- Joins a drone motor's turning bell and propeller hub to their bearings. 480 a year.
- Datum: the face on which the bell sits, on the axis; z up.
- Above: the bell, 6.5 mm thick, then the hub plate, 5.5 mm thick, both with a 10 mm centre hole. Four M4 x 16 screws on a 22 mm circle come down through both.
- Below: two bearings of 12 mm bore, at z = -13.5 to -5.5 and -25.5 to -17.5. Their inner rings are 17 mm outside, and must be tight on the shaft.
- The fixed motor base ends at z = -5.5.
- The lower bearing's inner ring is held from below by a washer and an M5 x 10 screw.
- Loads: 135 N of lift, 4,000 rpm. Driving torque goes from bell to hub directly.
- Rain and dust reach it.

Since the torque bypasses it, this shaft only has to carry lift and run true. Fit and wear decide, so I take stainless 420: turned, hardened to 38 HRC, then ground on journal and pilot. No wheel can grind a sharp corner where the journal meets its shoulder and the pilot meets the flange: a radius of 0.3 mm left at the pilot would hold the bell 0.2 mm off its face. So each ground diameter ends in a relief groove, 2 mm wide and 0.2 mm deep. It is turned with a nose radius of 0.2 mm at most, so that its own corner clears the bell too. The upper inner ring keeps 6 mm of its 8 mm on the journal, and the bell 4.5 mm of its 6.5 mm on the pilot.

The journal is 12.005 mm, which holds the inner rings tight. A 15 mm shoulder stops the upper one and stays within its ring, clear of the seal. The M5 thread in the lower end carries the lift, under 10 MPa in the screw, and leaves 3.5 mm of wall.

The flange is 32 mm across and 4 mm thick, and turns 1.5 mm above the motor base. The M4 screws pass 12 mm of bell and hub and use its full thickness, so the bell's aluminium needs no threads. A 9.97 mm pilot centres bell and hub together. It is 11 mm high, 1 mm short of the hub's top.

The model, in FreeCAD:

```python
"""Rotor shaft. z = 0 lies 68 mm below the face on which the bell sits."""

import math
import FreeCAD as App
import Part
from FreeCAD import Vector

BASE_TOP = 62.5
BEARING, BEARING_Z = (12, 28, 8), (42.5, 54.5)  # 6001-2RS with C3 clearance
BELL_CEILING = 68
BELL_TOP = 74.5
PILOT_D, HUB_SCREW_R = 10, 11  # standard propeller face: 10 pilot, four M4 on a 22 circle
FLANGE_D = 32
FLANGE_Z = 64
UNDERCUT_W, UNDERCUT_DEPTH = 2, 0.2  # relief grooves where the grinding wheel runs out; corner radius 0.2 at most
Z = Vector(0, 0, 1)


def polar(r, angle):
    return r * math.cos(math.radians(angle)), r * math.sin(math.radians(angle))


def ring(r, count, start=0):
    return [polar(r, start + 360 * k / count) for k in range(count)]


def rods(points, way, d, length):
    return [Part.makeCylinder(d / 2, length, Vector(*p), way) for p in points]


def level(points, z):
    return [(x, y, z) for x, y in points]


def turned(profile):
    """Revolves (radius, length) points about Z."""
    points = [Vector(r, 0, z) for r, z in profile]
    section = Part.Face(Part.makePolygon(points + points[:1]))
    return section.revolve(Vector(0, 0, 0), Z, 360)


JOURNAL_R, PILOT_R = (BEARING[0] + 0.005) / 2, PILOT_D / 2 - 0.015
HUB_SCREWS = ring(HUB_SCREW_R, 4, 45)
SHAFT_TOP, SHAFT_TAP = BELL_TOP + 4.5, (5, 12)
SHAFT_LOW = [(JOURNAL_R - 0.5, BEARING_Z[0]), (JOURNAL_R, BEARING_Z[0] + 0.5), (JOURNAL_R, BASE_TOP - UNDERCUT_W),
             (JOURNAL_R - UNDERCUT_DEPTH, BASE_TOP - UNDERCUT_W), (JOURNAL_R - UNDERCUT_DEPTH, BASE_TOP), (7.5, BASE_TOP),
             (7.5, FLANGE_Z), (FLANGE_D / 2, FLANGE_Z), (FLANGE_D / 2, BELL_CEILING)]
SHAFT_HIGH = [(PILOT_D / 2 - 0.5, SHAFT_TOP), (PILOT_R, SHAFT_TOP - 0.5), (PILOT_R, BELL_CEILING + UNDERCUT_W),
              (PILOT_R - UNDERCUT_DEPTH, BELL_CEILING + UNDERCUT_W), (PILOT_R - UNDERCUT_DEPTH, BELL_CEILING), (FLANGE_D / 2, BELL_CEILING)]


def make_rotor_shaft():
    part = turned([(0, BEARING_Z[0]), *SHAFT_LOW[:-1], *SHAFT_HIGH[::-1], (0, SHAFT_TOP)])
    holes = rods([(0, 0, BEARING_Z[0])], Z, *SHAFT_TAP)
    holes += rods(level(HUB_SCREWS, FLANGE_Z), Z, 4, BELL_CEILING - FLANGE_Z)
    return part.cut(holes).removeSplitter()


result = make_rotor_shaft()
Part.show(result)
```
